A granite crusher's moving jaw rides on an eccentric, leans on a toggle at its foot, and carries a toothed plate that takes 1.6 MN at its middle, 250 times a minute, outdoors. From the eccentric's centre, with u forward and v up along the plate's back, it holds two 460 x 146 mm bearings, inner faces 204 mm either side of the middle, under covers at 365 mm; the plate's back at u = 220, v = -1640 to -340; a toggle seat 220 mm wide and 620 mm long, pressed at u = -189, v = -1347 with up to 1.83 MN, forward and down at 54 degrees to u; and a 40 mm rod pin at u = -364, v = -1407, pulled with 24 kN. A 45 mm key centres the plate, a wedge on two M36 bolts, at v = -310 and 222 mm either side of the middle, clamps its top, and a guard in front of the barrel lies at u = 367 on eight M12 screws. The frame leaves 860 mm beside the head and 900 mm below, our foundry pours steel, and we build 40 a year.

Crushing force and toggle thrust bend this jaw like a beam, so I make it a ribbed box under a bearing barrel. Cast steel takes the tension. In a full mould the foam pattern burns away, so the cells need no core boxes, and the sand leaves through windows in ribs and back.

The front wall, the sides and the long ribs are 70 mm thick round three rows of three cells. The barrel is 600 mm in diameter, which leaves 70 mm round the bearings. The body is 820 mm wide, but the head narrows to 730 mm so that covers and seals fit between the housings.

At the foot, 140 mm of solid metal backs the toggle seat. The slot's flat floor is 150 mm wide, so the thrust presses it with 1.83 MN / (150 × 620) = 20 MPa. The slot's corners have a 35 mm radius because the jaw is in tension there. A two-lug clevis takes the rod pin. Plate bed, slot and barrel are machined after stress relief.

The model, in build123d:

```python
"""Swing jaw."""

import math
from functools import cache
from build123d import *

def sin(angle):
    return math.sin(math.radians(angle))


def cos(angle):
    return math.cos(math.radians(angle))


def tan(angle):
    return math.tan(math.radians(angle))


def swung(point, angle, origin=(0, 0)):
    """A point of a side view that is turned by angle and set at origin."""
    return (origin[0] + point[0] * cos(angle) - point[1] * sin(angle), origin[1] + point[0] * sin(angle) + point[1] * cos(angle))


SIDES = (-1, 1)                             # flywheel side, pulley side
SHAFT_Z = 1535
INSIDE = 500
WINDOW = (512, 245)
THROW = 18                                  # eccentricity
JAW_BEARING = (280, 460, 146)               # ISO 15 spherical roller bearing 23156 K
JAW_BEARING_Y = 204
JAW_SEAT_Y = JAW_BEARING_Y + JAW_BEARING[2] / 2
RING_THREAD = 275
TIGHT = 0.04
SPIGOT_PLAY = 0.1
SLOT_PLAY = 0.3
CAST_FILLET = 5
COVER_BOLTS = 8
JAW_COVER_R = 295
JAW_COVER_BOLT_R = 265
JAW_COVER_TAP = (20, 36)
LOCATING_T = 5
RETAINER_D = 430
RETAINER_Y = 170
JAW_BORE_Y = {-1: JAW_BEARING_Y - LOCATING_T, 1: JAW_BEARING_Y}                     # the shoulders in the jaw's barrel
NIPPLE_ANGLE, NIPPLE_BOSS, NIPPLE_BOSS_R = 135, 8, 18
NIPPLE_TAP, GREASE_D, GREASE_DEPTH = (10, 9), 6, 82
KEY_W = 45
KEY_L = 180
KEY_IN_SHAFT = 15
KEYWAY = (KEY_W - TIGHT, KEY_L + 2 * SPIGOT_PLAY)             # width P9
NIP = 24
ECCENTRIC = (0, SHAFT_Z + THROW)
JAW_HALF, BARREL_HALF, JAW_BODY_HALF = 365, 360, 410          # over the barrel's faces; over the barrel as cast; over the body
BARREL_R, BARREL_CORE_R, BARREL_MOUTH = 300, 208, (461, 3)    # a step at each mouth leads the bearing in
SHOULDER_V = -305                           # from here down the barrel widens to the body
SEAT_U, BACK_U = 220, -200                  # its face and its back
FACE_T, JAW_WALL, JAW_RIB = 70, 55, 70      # the box's front wall; its back and cross ribs; its sides and long ribs
KNEE, HAUNCH, PLATE_V, TOE_V = (BACK_U, -420), (-155, -1050), -1640, -1700          # the back tapers, so that the shims behind the toggle's rear seat lift out past it
TOE_W = 35                                  # the toe falls back behind the plate, so that only the plates form the outlet
CELLS, CELL_W, CELL_L, CELL_V, CELL_FILLET = 3, 180, 260, -500, 20       # each way; the middle of the top row
CELL_DEPTHS = ((295, 280), (275, 255), (230, 70))             # at the top and the foot of each row
RIB_WINDOWS, CORE_HOLE = (150, 120, 70), (170, 80)            # the sand leaves through the ribs and the back
NECK_LIP, NECK_R, HEEL_BACKING = 175, 75, 75                  # the jaw's metal over its toggle seat, its blend into the back, and under the seat
JAW_LUG_V, JAW_LUG_R, JAW_LUG_D, JAW_LUG_SLOPE = 345, 50, 44, 30                    # lifting lugs
SHACKLE_HOLE, SHACKLE_D = (85, -1575), 44   # in the foot's ribs: a chain holds the jaw forward while the toggle is changed
JAW_PLATE_L = 1300
DOVETAIL = 20
SEAT_W = 75
WEDGE_H = 70
WEDGE_BOLT_UP = 30
WEDGE_BOLT_Y = 222
WEDGE_BOLT_V = PLATE_V + JAW_PLATE_L + WEDGE_BOLT_UP
BROW_V, BROW_H = PLATE_V + JAW_PLATE_L + WEDGE_H, 70          # the swing jaw's abutment for its wedge
SPOT_FACE = 5
WEDGE_SPOT_D = 130
GUARD_U, GUARD_T, GUARD_V = 392, 25, (-265, 205)
GUARD_SCREW_Y, GUARD_SCREW_V = (-322, -107, 107, 322), (-138, 158)
GUARD_RIB_T = 50
GUARD_TAP = (12, 28)
GUARD_SEAT_U = GUARD_U - GUARD_T
GUARD_RIB_TIP, GUARD_RIB_ROOT = (GUARD_SEAT_U, GUARD_V[1] - 15), swung((BARREL_R, 0), 60)
SEAT_SLOPE = 30
TOGGLE_FRONT = (375, WINDOW[1])             # it leaves the jaw 300 deep at its seat
INSERT_W = 220
INSERT_T = 70
TRACK_DEPTH = 20
INSERT_DEPTH = INSERT_T - TRACK_DEPTH
INSERT_SCREWS = [(s, y) for s in (-66, 66) for y in (-200, 200)]
INSERT_LIP, INSERT_BACKING = 140, 140       # metal round the seat
INSERT_CORNER = 35                          # the slot's fillets, large because the jaw is in tension there, and the seat's chamfers that clear them
INSERT_TAP = (16, 32)
ROD_PIN = (240, 120)
PIN_D, LUG_R, LUG_T, LUG_GAP, LUG_BOSS = 40, 42, 40, 52, (33, 5)                    # the clevis, over its milled bosses
LUG_ROOT = (ROD_PIN[0] + 95, ROD_PIN[1] + 5)
PIN_GRIP = LUG_GAP + 2 * LUG_T
PITCH = {8: 1.25, 10: 1, 12: 1.75, 14: 1.5, 16: 2, 20: 2.5, 24: 3, 30: 3.5, 36: 4, 48: 5, RING_THREAD: 4}
CLEAR = {8: 9, 12: 13.5, 16: 17.5, 20: 22, 24: 26, 30: 33, 36: 39, 48: 52}
UP = (Align.CENTER, Align.CENTER, Align.MIN)
DOWN = (Align.CENTER, Align.CENTER, Align.MAX)
CUT = Mode.SUBTRACT


def side_view(y=0):
    """The x-z plane at y; it extrudes toward -y."""
    return Plane.XZ.offset(-y)


def at(point, y=0, angle=0):
    """A place given in the side view, turned in it by angle."""
    return Pos(point[0], y, point[1]) * Rot(0, -angle, 0)


def outward(side, y, point=(0, SHAFT_Z)):
    """On that side, y from the middle: z points outward and y up."""
    return Plane((point[0], side * y, point[1]), x_dir=(-side, 0, 0), z_dir=(0, side, 0)).location


def forward(x, y, z):
    """z points to the front and y up."""
    return Plane((x, y, z), x_dir=(0, 1, 0), z_dir=(1, 0, 0)).location


def in_jaw(point):
    """A point of the side view in the swing jaw's own axes."""
    return swung((point[0] - ECCENTRIC[0], point[1] - ECCENTRIC[1]), -NIP)


def bolt_circle(radius, count=COVER_BOLTS, start=22.5):
    return [swung((radius, 0), start + k * 360 / count) for k in range(count)]


JAW_INSERT_ANGLE = 90 - SEAT_SLOPE - NIP
JAW_INSERT = at(in_jaw(TOGGLE_FRONT), 0, JAW_INSERT_ANGLE) * Pos(0, 0, TRACK_DEPTH)       # a seat's z points along the toggle


def section(points, plane=Plane.XZ):
    """A closed outline to revolve or extrude."""
    with BuildSketch(plane) as sketch:
        Polygon(*points, align=None)
    return sketch.sketch


def drilled_depth(d, depth):
    """Of the core hole under a blind thread."""
    return depth + 3 * PITCH[d]


@cache
def tapped(d, depth, point=118):
    """What drill and tap take out of a blind hole, from z = 0 down."""
    core, floor = (d - PITCH[d]) / 2, drilled_depth(d, depth)
    with BuildPart() as hole:
        revolve(section([(0, 0), (d / 2, 0), (d / 2, -depth), (core, -depth), (core, -floor), (0, -floor - core * tan(90 - point / 2))]), Axis.Z)
    return hole.part


@cache
def grease_way():
    """M10 x 1 port for a DIN 71412 nipple, and the passage to the bearing's groove."""
    with BuildPart() as hole:
        add(tapped(*NIPPLE_TAP))
        Cylinder(GREASE_D / 2, GREASE_DEPTH, align=DOWN)
    return hole.part


@cache
def nipple_boss():
    """Cast on a round wall, with its face at z = 0."""
    with BuildPart() as boss:
        Cone(NIPPLE_BOSS_R + 2 * NIPPLE_BOSS, NIPPLE_BOSS_R, 2 * NIPPLE_BOSS, align=DOWN)
    return boss.part


@cache
def insert_recess():
    """The slot and tapped holes that take a toggle seat."""
    with BuildPart() as recess:
        with Locations((0, 0, -INSERT_T)):
            Box(INSERT_W + SLOT_PLAY, 2 * INSIDE, INSERT_T + TRACK_DEPTH, align=UP)
            fillet(recess.edges().filter_by(Axis.Y).group_by(Axis.Z)[0], INSERT_CORNER)
            with Locations(*INSERT_SCREWS):
                add(tapped(*INSERT_TAP))
    return recess.part


@cache
def key_pocket():
    """DIN 6885 A keyway along y, in a face at z = 0."""
    with BuildPart() as pocket:
        with BuildSketch():
            SlotOverall(KEYWAY[1], KEYWAY[0], rotation=90)
        extrude(amount=KEY_IN_SHAFT, both=True)
    return pocket.part


def rims(builder, d, z=None):
    """The circular edges of that diameter; with z, those that lie so far from the middle."""
    return [e for e in builder.edges().filter_by(GeomType.CIRCLE) if abs(e.radius - d / 2) < 0.001 and (z is None or abs(abs(e.arc_center.Z) - z) < 0.001)]


JAW_NIPPLES = [at(swung((BARREL_R + NIPPLE_BOSS, 0), NIPPLE_ANGLE), s * JAW_SEAT_Y, NIPPLE_ANGLE - 90) for s in SIDES]


def jaw_cell(points):
    """One cored cell of the swing jaw."""
    with BuildPart() as cell:
        extrude(section(points), CELL_W / 2, both=True)
        fillet(cell.edges(), CELL_FILLET)
    return cell.part


def by_seat(across, along):
    """A point of the swing jaw, given from its toggle seat."""
    return swung((across, along), JAW_INSERT_ANGLE, in_jaw(TOGGLE_FRONT))


CELL_ROWS = [CELL_V - k * (CELL_L + JAW_WALL) for k in range(CELLS)]
CELL_Y = [(k - (CELLS - 1) / 2) * (CELL_W + JAW_RIB) for k in range(CELLS)]
PLATE_BED = [(SEAT_U + SEAT_W, PLATE_V + SEAT_W * tan(DOVETAIL)), (SEAT_U, PLATE_V), (SEAT_U, BROW_V), (GUARD_SEAT_U, BROW_V)]


def beside_head():
    """The jaw's head is narrower than its body by this, and passes between the frame's housings."""
    with BuildPart() as room:
        with BuildSketch(Plane.YZ):
            Polygon((BARREL_HALF, SHOULDER_V), (INSIDE, SHOULDER_V + BARREL_HALF - INSIDE), (INSIDE, JAW_LUG_V), (BARREL_HALF, JAW_LUG_V), align=None)
            mirror(about=Plane.YZ)
        extrude(amount=GUARD_U, both=True)
    return room.part


def swing_jaw_casting():
    """A closed, ribbed box under the barrel, whose centre is the origin; x is u and z is v."""
    cell_u, backing, brow_top = SEAT_U - FACE_T, -INSERT_DEPTH - INSERT_BACKING, BROW_V + BROW_H
    neck = by_seat(NECK_LIP, 0)
    with BuildPart() as jaw:
        with BuildSketch(side_view()) as profile:
            Polygon(*PLATE_BED, (GUARD_SEAT_U, brow_top), (BACK_U, brow_top), KNEE, HAUNCH, neck,
                    by_seat(-INSERT_LIP, 0), by_seat(-INSERT_LIP, -INSERT_DEPTH - HEEL_BACKING), (SEAT_U, TOE_V), (SEAT_U + TOE_W, TOE_V), align=None)
            Circle(BARREL_R)
            fillet(profile.vertices().sort_by_distance((*neck, 0))[0], NECK_R)
            fillet([profile.vertices().sort_by_distance((*p, 0))[0] for p in ((BACK_U, BROW_V), (SEAT_U, brow_top))], CELL_FILLET)
            fillet([profile.vertices().sort_by_distance((*p, 0))[0] for p in (KNEE, HAUNCH)], BARREL_R)
        extrude(amount=JAW_BODY_HALF, both=True)
        add(beside_head(), mode=CUT)
        Cylinder(JAW_COVER_R, 2 * JAW_HALF, rotation=(90, 0, 0))
        # cells between the ribs; those under the foot are open
        cells = [[(cell_u, v + CELL_L / 2), (cell_u - top, v + CELL_L / 2), (cell_u - foot, v - CELL_L / 2), (cell_u, v - CELL_L / 2)] for v, (top, foot) in zip(CELL_ROWS, CELL_DEPTHS)]
        across = (cell_u - by_seat(0, backing)[0]) / cos(JAW_INSERT_ANGLE)
        cells.append([by_seat(across, backing), by_seat(-2 * INSERT_LIP, backing), (cell_u, TOE_V - 4 * CELL_FILLET)])
        for points in cells:
            with Locations(*[(0, y, 0) for y in CELL_Y]):
                add(jaw_cell(points), mode=CUT)
        with BuildSketch(side_view()):
            for v, depths, d in zip(CELL_ROWS, CELL_DEPTHS, RIB_WINDOWS):
                with Locations((cell_u - sum(depths) / 4, v)):
                    Circle(d / 2)
            with Locations(SHACKLE_HOLE):
                Circle(SHACKLE_D / 2)
        extrude(amount=JAW_BODY_HALF, both=True, mode=CUT)
        fillet([edge for d in (*RIB_WINDOWS, SHACKLE_D) for edge in rims(jaw, d)], 2 * CAST_FILLET)
        with BuildSketch(Plane.YZ.offset(cell_u - CELL_FILLET)):
            with Locations(*[(y, v) for y in CELL_Y for v in CELL_ROWS[:-1]]):
                SlotOverall(*CORE_HOLE, rotation=90)
        extrude(amount=BACK_U - cell_u, mode=CUT)
        # ribs that carry the guard; the outer two run on into lifting lugs
        with BuildSketch(*[side_view(y) for y in GUARD_SCREW_Y]):
            Polygon((0, brow_top), (GUARD_SEAT_U, brow_top), GUARD_RIB_TIP, GUARD_RIB_ROOT, align=None)
        with BuildSketch(side_view(GUARD_SCREW_Y[0]), side_view(GUARD_SCREW_Y[-1])):
            Polygon((0, 0), GUARD_RIB_TIP, swung((0, JAW_LUG_R), -JAW_LUG_SLOPE, (0, JAW_LUG_V)), (-JAW_LUG_R, JAW_LUG_V), (-JAW_LUG_R, 0), align=None)
            with Locations((0, JAW_LUG_V)):
                Circle(JAW_LUG_R)
                Circle(JAW_LUG_D / 2, mode=CUT)
        extrude(amount=GUARD_RIB_T / 2, both=True)
        fillet([edge for edge in rims(jaw, 2 * BARREL_R) if abs(edge.arc_center.Y) < BARREL_HALF - 1], 2 * CAST_FILLET)
        # clevis for the tension rod
        with BuildSketch(*[side_view(s * (LUG_GAP + LUG_T) / 2) for s in SIDES]):
            SlotCenterPoint(in_jaw(LUG_ROOT), in_jaw(ROD_PIN), 2 * LUG_R)
        extrude(amount=LUG_T / 2 - LUG_BOSS[1], both=True)
        with Locations(*[outward(s, LUG_GAP / 2, in_jaw(ROD_PIN)) for s in SIDES]):
            Cylinder(LUG_BOSS[0], LUG_T, align=UP)
        with Locations(*JAW_NIPPLES):
            add(nipple_boss())
        Cylinder(BARREL_CORE_R, 2 * JAW_HALF, rotation=(90, 0, 0), mode=CUT)
    return jaw.part


with BuildPart() as jaw:
    add(swing_jaw_casting())
    # barrel: bearing seats H7, cover screws and grease ways
    with Locations(*[outward(s, JAW_BORE_Y[s], (0, 0)) for s in SIDES]):
        Cylinder(JAW_BEARING[1] / 2, JAW_HALF, align=UP, mode=CUT)
    with Locations(*[outward(s, JAW_HALF, (0, 0)) for s in SIDES]):
        Cylinder(RETAINER_D / 2, JAW_HALF - RETAINER_Y, align=DOWN, mode=CUT)
        Cylinder(BARREL_MOUTH[0] / 2, BARREL_MOUTH[1], align=DOWN, mode=CUT)
        with Locations(*bolt_circle(JAW_COVER_BOLT_R)):
            add(tapped(*JAW_COVER_TAP), mode=CUT)
    with Locations(*JAW_NIPPLES):
        add(grease_way(), mode=CUT)
    # the plate's key, wedge bolts, guard screws, toggle seat and rod pin
    with Locations(forward(SEAT_U, 0, PLATE_V + JAW_PLATE_L / 2)):
        add(key_pocket(), mode=CUT)
    with Locations(*[forward(BACK_U, s * WEDGE_BOLT_Y, WEDGE_BOLT_V) for s in SIDES]):
        Cylinder(CLEAR[36] / 2, SEAT_U - BACK_U, align=UP, mode=CUT)
        Cylinder(WEDGE_SPOT_D / 2, 2 * SPOT_FACE, mode=CUT)
    with Locations(*[forward(GUARD_SEAT_U, y, v) for y in GUARD_SCREW_Y for v in GUARD_SCREW_V]):
        add(tapped(*GUARD_TAP), mode=CUT)
    with Locations(JAW_INSERT):
        add(insert_recess(), mode=CUT)
    with Locations(outward(1, 0, in_jaw(ROD_PIN))):
        Cylinder(PIN_D / 2, PIN_GRIP, mode=CUT)

result = jaw.part
```
